- Closes the front of a robot's wrist and holds the tool flange's bearings in.
- Datum: the wrist body's front face, 64 × 92 mm; distances outward from it.
- The body's bearing bore is 55 mm across. The front bearing's outer ring ends 2 mm inside it and must be clamped. The spacer behind that ring is faced to length at assembly.
- The joint between cap and body has no O-ring; it is set in flange sealant.
- Four M6 threads in the face, at (±22, ±37) mm from the bore's middle.
- A 40 mm shaft turns through the cap, with a seal 52 mm across and 7 mm wide against the oil behind.
- The shaft's head is wider than 60 mm from 29 mm outward. Screws are driven through 11 mm holes in it.
- Outward push: 2.1 kN at peak, from payload and gears.
- The cap's edge carries a 5 mm wide zero mark for each of two axes.
- 500 a year.

A round spigot, 54.85 mm across and 2 mm high, enters the body's bore and presses on the bearing's ring. The ring lies just as deep as the spigot is high, so the spacer is left long enough for the spigot to meet the ring a few hundredths of a millimetre before the plate meets the body. The sealant fills that gap and keeps the oil in. The spigot also centres the cap, so the seal runs true to the shaft.

The plate is 12 mm thick. The seal takes the outer 7 mm and rests on a small step, since the bore behind it is 50 mm. The four M6 heads sink 6 mm and lie flush, well clear of the shaft's head; at 10 mm across they pass its 11 mm holes. Each screw carries about 0.5 kN of the outward push.

Beside the seal only 6 mm of metal is left at the cap's narrow sides, and 3 mm at the notch there, which is why it is steel C45.

Its outline is simply the body's face, 64 × 92 mm, so it is milled from flat bar and needs no pattern. Two notches in the edge are the zero marks.

CAD program (CadQuery, mm):

```python
"""Nose cap."""

import cadquery as cq

LEAD_IN = 0.6
NOTCH = 5


def sync_notch(top, floor, length, angle, at):
    """Two of these face each other across each joint; at its zero, one gauge blade enters both."""
    return cq.Workplane("XY", origin=(*at, floor)).slot2D(length, NOTCH, angle).extrude(top - floor)


TILT_HALF = 32
NOSE_HOLES = [(22, 37), (-22, 37), (-22, -37), (22, -37)]

NOSE_CAP_THICK, NOSE_CAP_SPIGOT = 12, 2

cap = (
    cq.Workplane("XY")
    .rect(2 * TILT_HALF, 2 * 46)
    .extrude(NOSE_CAP_THICK)
    # joint face, round the spigot
    .faces("<Z").workplane()
    .circle((55 - 0.15) / 2)
    .extrude(NOSE_CAP_SPIGOT)
    # bore
    .faces(">Z").workplane()
    .hole(50)
    # seal seat
    .faces(">Z").workplane()
    .circle(52 / 2)
    .cutBlind(5 - NOSE_CAP_THICK)
    .faces(">Z").edges("%CIRCLE")
    .chamfer(LEAD_IN)
    # counterbores and screw holes
    .faces(">Z").workplane()
    .pushPoints(NOSE_HOLES)
    .cboreHole(6.6, 11, NOSE_CAP_THICK - 6)
)

for angle, at in ((0, (-34, 0)), (90, (0, 45))):
    cap = cap.cut(sync_notch(NOSE_CAP_THICK, NOSE_CAP_THICK - 3, 10, angle, at))

result = cap
```
